Job: cover the back of a finger's middle link, over a circuit board and its plugs, and come off for service with the finger whole. Datum: the link's rear hinge axis at x 0; X to the tip, Z out of the back.

The frame is 12.6 mm wide, with its top at z 6. Behind x 9.6 its two ears, 6 mm in radius about the datum axis, make it 17 mm wide. It has a groove in each side at z 2.7, 2.6 mm wide at x 22.5 and 0.5 deep, from x 10.9 to the front. Each edge of the groove tapers by 0.6°, so it narrows to 2.4 mm at the rear. A palm-side skin uses the lower half and meets the cover at z 2.7, or at z 0.6 beyond x 22.5. An M1.6 thread opens upward at x 27. The board covers x 8 to 25, with its top at z 6.8 and leads above it.

At the rear the previous link's barrel, 6.8 mm in radius, turns 100° about x 0. A stop on the barrel, 8 mm wide, reaches 7.7 mm from the axis and swings back under the cover as the finger bends. Its own cover ends at x -1.1. In front, ears of 5.2 mm radius turn 80° about x 31.5.

The finger is 17 mm wide here and may be 10.5 mm high above the axis. Expect knocks, not grip loads. Yearly need: 1,600.

With 1,600 a year a mould pays, and PC-ABS takes knocks and snap fits. It is moulded in colour, so it needs no paint. The wall is 1.05 mm, and seam and beads taper by 0.6° so that the piece leaves its tool.

Beads along both sides sit in the upper half of the frame's grooves. One countersunk M1.6 screw at x 27 holds the front down. Two ribs beside it stand on the frame, so tightening the screw doesn't dish the skin. The beads have square edges and catch by up to 0.5 mm a side. With the screw out, a thin blade in each side's seam springs them out of the grooves; then the cover lifts off and the palm-side skin stays.

The rear reaches back over the hinge as a lip, to x 0.5. Its underside lies nearly 2 mm above the barrel, and the barrel's stop swings past 0.8 mm below it, so the joint turns under it and little of the gap shows.

In front the edge follows a 5.6 mm arc about the next hinge, 0.4 mm clear of its ears. The top is about 9.7 mm above the axis at the rear and falls toward the front.

The part in build123d (millimetres):

```python
"""Middle cover."""

import math
from bisect import bisect
from functools import cache
from itertools import accumulate
from types import SimpleNamespace as Sizes
from build123d import *

FINGER_MOTOR = Sizes(name="Finger motor", d=12, length=25, shaft=4, tail=2, reach=0, ratio=180, constant=4.8, ohms=9, heat=0.8, grams=18, lock=(2, 3), driver="Link driver board")
SHORT_MOTOR = Sizes(name="Short motor", d=13, length=17, shaft=4, tail=2, reach=0, ratio=180, constant=4.8, ohms=28, heat=1.1, grams=15, lock=(2, 3), driver="Link driver board")
TIP_MOTOR = Sizes(name="Tip motor", d=10, length=17, shaft=3, tail=2, reach=0, ratio=150, constant=4.4, ohms=64, heat=0.8, grams=9, lock=(2, 3), driver="Tip driver board")
SLIP = 0.02
LARGE = Sizes(name="Large", module=0.6, pinion=9, wheel=19, face=0.33, shaft=4, bearing=(5, 8, 2), seats=(-2.7, 4), radius=6.8, lid=12.3, motor_face=7.6, ear_r=6, ear_out=8.5, cap=11, stem=2,
              travel=100, peak=0.64, speed=12, journal=6.2, cradle=7.2, eye=1.6)
SMALL = Sizes(name="Small", module=0.4, pinion=10, wheel=22, face=0.3, shaft=3, bearing=(4, 7, 2), seats=(-2, 3), radius=6, lid=10, motor_face=6.4, ear_r=5.2, ear_out=7.4, cap=9.5, stem=1.2,
              travel=80, peak=0.19, speed=15, journal=4.6, cradle=5.4, eye=1.4)
HEEL_REACH = 5
SWING_GAP = 0.3
YOKE_REAR, YOKE_FRONT, FULL = 11.5, 14.2, 4.2
SLEEVE_WALL = 1.05
SLEEVE_SEAM = (1.2, 0.4, 0.25)  # the band at the end of a first link's sleeve, and the width and depth of its seam
ROOT_BAND = 2.3
CATCH_GROOVE, BARB, SPLIT_STEP, SLEEVE_DRAFT = (2.6, 0.5), 0.45, (9, 0.6), 0.6  # width and depth; the seam drops that far behind the hinge to that height, and keeps the sleeve off the ears
FLOOR_RIBS = (2.4, 3.4)  # Y of the sides of the ribs that pass a grip on to the frame
WAIST = ((YOKE_REAR - 1, 6.25), (13.2, 6.25), (19, 7), (20.3, 10.4))  # X and half width of a finger's root, which swings past the next knuckle
PROXIMAL = Sizes(name="Proximal", length=47, start=YOKE_FRONT, half=7.3, high=6.8, corner=9, hinge=LARGE, root=None, motor=FINGER_MOTOR, board=28.5, split=(3.5, 22),
                 first=(9.5, -9.3, 10), last=(8.85, -8.85, 9.65), lip=8.8, facet=None, screws=(4.4, 6.2), stop=(HEEL_REACH, 5.9))
THUMB_LINK = Sizes(name="Thumb", length=39, start=YOKE_FRONT, half=7.3, high=7.2, corner=9.3, hinge=LARGE, root=None, motor=SHORT_MOTOR, board=24, split=(3.5, 20),
                   first=(9.5, -9.3, 11.2), last=(9.1, -8.9, 10.6), lip=8.4, facet=-7.8, screws=(5.7, 5.5), stop=(5.4, 6.4))
MIDDLE = Sizes(name="Middle", length=31.5, start=9.6, half=6.3, high=6, corner=7.7, hinge=SMALL, root=LARGE, motor=TIP_MOTOR, board=16.7, split=(2.7, 12),
               first=(8.5, -8.1, 9.55), last=(8, -7.9, 9.3), lip=8, facet=-SMALL.radius, stop=(4.6, 5.6))
PAD_FACET = 40
SEAM_GAP = 0.1
CLEAR = {1.6: 1.8, 2: 2.2, 2.5: 2.7, 3: 3.2}
SUNK_HEAD = {1.6: 3, 2: 4.48, 2.5: 5.6, 3: 6.72}
X, Y, Z = Vector(1, 0, 0), Vector(0, 1, 0), Vector(0, 0, 1)


def point(place, *p):
    return (place * Pos(*p)).position


def heading(place, way):
    return point(place, *way) - place.position


def turned(outline, place=Location(), mode=Mode.ADD):
    """Revolves (radius, height) points about the Z of place."""
    face = Face(Wire.make_polygon([(r, 0, z) for r, z in outline]))
    revolve(place * face, Axis(place.position, heading(place, Z)), mode=mode)


def block(x, y, z, mode=Mode.ADD, place=Location()):
    """A box between pairs of coordinates."""
    with Locations(place * Pos(sum(x) / 2, sum(y) / 2, sum(z) / 2)):
        Box(abs(x[1] - x[0]), abs(y[1] - y[0]), abs(z[1] - z[0]), mode=mode)


def prism(sketch, way, start, end, mode=Mode.ADD, place=Location()):
    """Extrudes a sketch drawn as seen along X (y, z), Y (x, z) or Z (x, y) from start to end."""
    plane = Plane.YZ if way == X else Plane.XZ if way == Y else Plane.XY
    return extrude(place * Pos(way * start) * Location(plane) * sketch, end - start, dir=heading(place, way), mode=mode)


def outline(*points, radius=0):
    with BuildSketch() as s:
        with BuildLine():
            Polyline(*points, close=True)
        make_face()
        if radius:
            fillet(s.vertices(), radius)
    return s.sketch


def oval_points(y0, y1, z0, z1, n, count, lower=False):
    """Evenly spaced points of a superellipse (n: 2 an ellipse, 6 nearly square), or of a lower half that hangs from z1."""
    power = lambda v: math.copysign(abs(round(v, 12)) ** (2 / n), v)
    mid, high = (z1, z1 - z0) if lower else ((z0 + z1) / 2, (z1 - z0) / 2)
    turns = [math.pi * (1 + k / 800 if lower else 1 + k / 400) for k in range(801)]
    fine = [((y0 + y1) / 2 + (y1 - y0) / 2 * power(math.cos(t)), mid + high * power(math.sin(t))) for t in turns]
    run = [0, *accumulate(math.dist(a, b) for a, b in zip(fine, fine[1:]))]
    spots = [(bisect(run, s := run[-1] * k / count) - 1, s) for k in range(count)]
    points = [tuple(a + (b - a) * (s - run[i]) / (run[i + 1] - run[i]) for a, b in zip(fine[i], fine[i + 1])) for i, s in spots]
    return points + fine[-1:] * lower


def even(rows, count):
    """Rows at even steps, on curves that pass through the given ones and never overshoot them."""
    steps = [math.hypot(b[0] - a[0], max(abs(v - u) for u, v in zip(a[1:5], b[1:5]))) for a, b in zip(rows, rows[1:])]
    rates = [[(v - u) / h for u, v in zip(a, b)] for a, b, h in zip(rows, rows[1:], steps)]
    slopes = [rates[0], *([2 * p * q / (p + q) if p * q > 0 else 0 for p, q in zip(a, b)] for a, b in zip(rates, rates[1:])), rates[-1]]
    out = []
    for i in range(count):
        s, k = i * sum(steps) / (count - 1), 0
        while k < len(steps) - 1 and s > steps[k]:
            s, k = s - steps[k], k + 1
        t, h = s / steps[k], steps[k]
        out.append([(1 + 2 * t) * (1 - t) ** 2 * a + t * (1 - t) ** 2 * h * p + t * t * (3 - 2 * t) * b + t * t * (t - 1) * h * q
                    for a, b, p, q in zip(rows[k], rows[k + 1], slopes[k], slopes[k + 1])])
    return out


@cache
def skin(rows, wall=0.0, lower=False):
    """A smooth solid along X through rows; with wall, the room inside it."""
    if wall:
        near = [(rows[max(k - 1, 0)], rows[min(k + 1, len(rows) - 1)]) for k in range(len(rows))]
        rows = [[r[0], *(r[i] + wall * math.hypot(1, (b[i] - a[i]) / (b[0] - a[0])) * (1 if i % 2 else -1) for i in range(1, 5)), r[5]] for r, (a, b) in zip(rows, near)]
        rows[0][0], rows[-1][0] = rows[0][0] - 0.1, rows[-1][0] + 0.1
    sections = []
    for x, *sizes in even(rows, 2 * len(rows)) if len(rows) > 2 else rows:
        points = [Vector(x, *p) for p in oval_points(*sizes, 20 if lower else 40, lower)]
        curve = Edge.make_spline(points, periodic=not lower, parameters=list(range(len(points) + (not lower))))
        sections.append(Wire([curve, Edge.make_line(points[-1], points[0])] if lower else [curve]))
    return Solid.make_loft(sections)


def waist(mode=Mode.SUBTRACT):
    """All that lies beside a finger's root."""
    for s in (1, -1):
        prism(outline(*[(x, s * y) for x, y in (*WAIST, (WAIST[0][0], WAIST[-1][1]))]), Z, -12, 12, mode)


def swing_line(h, reach, z):
    """How far behind a hinge a link must end at height z, to clear an edge that lies reach from the next link's axis."""
    over = math.radians(max(h.travel - 90, 0))
    return (reach + SWING_GAP) / math.cos(over) - min(z, 0) * math.tan(over)


def sleeve_screw(link):
    return link.length - link.hinge.motor_face + 1.9


def sleeve_draft(link, x):
    """What a drafted face has gained at x, counted from the step in the seam."""
    return (x - link.length + SPLIT_STEP[0]) * math.tan(math.radians(SLEEVE_DRAFT))


def catch_edge(link, x, side, play=0.0):
    """A point on the upper or lower edge of the groove for the beads, which tapers with their draft."""
    return x, link.split[0] + side * (CATCH_GROOVE[0] / 2 + sleeve_draft(link, x) - play)


def sleeve_rows(link):
    h = link.hinge
    (w0, b0, t0), (w1, b1, t1) = link.first, link.last
    x0, x1 = link.start, link.length - h.motor_face
    row = lambda x, top=None: (x, -(w := w0 + (w1 - w0) * (f := (x - x0) / (x1 - x0))), w, b0 + (b1 - b0) * f, top or t0 + (t1 - t0) * f, FULL)
    return row(-1 if link.root else x0 - 1), row((x0 + x1) / 2), row(x1), row(link.length + 1, link.lip)


def sleeve_start(link):
    """Its rear edge, seen from the side, from the palm side up; over a hinge it has a lip."""
    h = link.root
    if not h:
        return [(link.start + SEAM_GAP, -30), (link.start + SEAM_GAP, 30)]
    return [(link.start + 1.6, -30), (link.start + 1.6, -9), (link.start + SEAM_GAP, -2), (link.start + SEAM_GAP, h.ear_r + 0.1), (0.5, h.radius + 0.3), (0.5, 30)]


def sleeve_end(link):
    """What is cut from its front: room for the ears over their whole swing, and before a fingertip a facet that clears its pad."""
    h, end = link.hinge, link.length
    edge = lambda z: (end - swing_line(h, h.ear_r, z) - 0.1, z)
    below = [edge(link.facet), (edge(link.facet)[0] - (30 + link.facet) * math.tan(math.radians(PAD_FACET)), -30)] if link.facet else [edge(-30)]
    with BuildSketch() as s:
        with BuildLine():
            arc = CenterArc((end, 0), end - edge(0)[0], 100, 80)
            Polyline(arc @ 1, *below, (end + 30, -30), (end + 30, 30), ((arc @ 0).X, 30), arc @ 0)
        make_face()
    return s.sketch


def above_seam(link, gap):
    """Seen from the side: the cover's share, which begins that gap beyond the seam."""
    drop = link.length - SPLIT_STEP[0] + gap
    seam = [(x, z + gap - sleeve_draft(link, x)) for x, z in ((-40, link.split[0]), (drop, link.split[0]), (drop, SPLIT_STEP[1]), (90, SPLIT_STEP[1]))]
    return outline(*seam, (90, 40), (-40, 40))


def sleeve_room(link):
    """The inside, less the beads, the floor's ribs, and the two ribs that the screw draws onto the frame."""
    x, (seam, rear), drop, end = sleeve_screw(link) - 0.6, link.split, link.length - SPLIT_STEP[0], link.length + 2
    edge, tip, flare = lambda at, side: catch_edge(link, at, side, SLIP), lambda at: link.half - BARB - sleeve_draft(link, at), sleeve_draft(link, end) - sleeve_draft(link, rear)
    with BuildPart() as p:
        add(skin(sleeve_rows(link), SLEEVE_WALL))
        with BuildPart(mode=Mode.SUBTRACT):
            prism(outline(edge(rear, -1), edge(drop, -1), (drop, seam + SEAM_GAP / 2), (end, seam + SEAM_GAP / 2 - sleeve_draft(link, end)), edge(end, 1), edge(rear, 1)), Y, -12, 12)
            prism(outline((0, -tip(0)), (end, -tip(end)), (end, tip(end)), (0, tip(0))), Z, 0, 12, Mode.SUBTRACT)
        for s in (1, -1):
            prism(outline((x, s * 1.1), (end, s * 1), (end, s * 2.3), (x, s * 2.2)), Z, link.hinge.radius + 0.03, 12, Mode.SUBTRACT)
            prism(outline((rear, s * FLOOR_RIBS[0]), (end, s * (FLOOR_RIBS[0] - flare)), (end, s * (FLOOR_RIBS[1] + flare)), (rear, s * FLOOR_RIBS[1])), Z, -12, -link.high - SLIP, Mode.SUBTRACT)
    return p.part


def sleeve_top(link):
    """Height of the screw's head, a little under the skin."""
    return round(link.last[2] - 0.4 * (link.last[2] - link.lip), 2)


def link_skin(link):
    """The whole skin of a link, before it is split."""
    band, width, depth = SLEEVE_SEAM
    with BuildPart() as p:
        add(skin(sleeve_rows(link)))
        add(sleeve_room(link), mode=Mode.SUBTRACT)
        prism(outline(*sleeve_start(link), (-30, 30), (-30, -30)), Y, -30, 30, Mode.SUBTRACT)
        prism(sleeve_end(link), Y, -30, 30, Mode.SUBTRACT)
        if link is PROXIMAL:
            waist()
        if link is THUMB_LINK:
            with BuildPart(mode=Mode.SUBTRACT):
                prism(sleeve_end(link), Y, -30, 30, place=Pos(-band - width, 0, 0))
                prism(sleeve_end(link), Y, -30, 30, Mode.SUBTRACT, Pos(-band, 0, 0))
                block((link.start + ROOT_BAND, link.start + ROOT_BAND + width), (-30, 30), (-30, 30))
                add(skin(sleeve_rows(link), depth), mode=Mode.SUBTRACT)
    return p.part


bored = True
link = MIDDLE
bored = bored

with BuildPart() as p:
    add(link_skin(link))
    prism(above_seam(link, SEAM_GAP / 2), Y, -30, 30, Mode.INTERSECT)
    if bored:
        head, r = SUNK_HEAD[1.6] / 2, CLEAR[1.6] / 2
        turned([(0, 1), (head + 1, 1), (r, r - head), (r, -4), (0, -4)], Pos(sleeve_screw(link), 0, sleeve_top(link)), Mode.SUBTRACT)

result = p.part
```
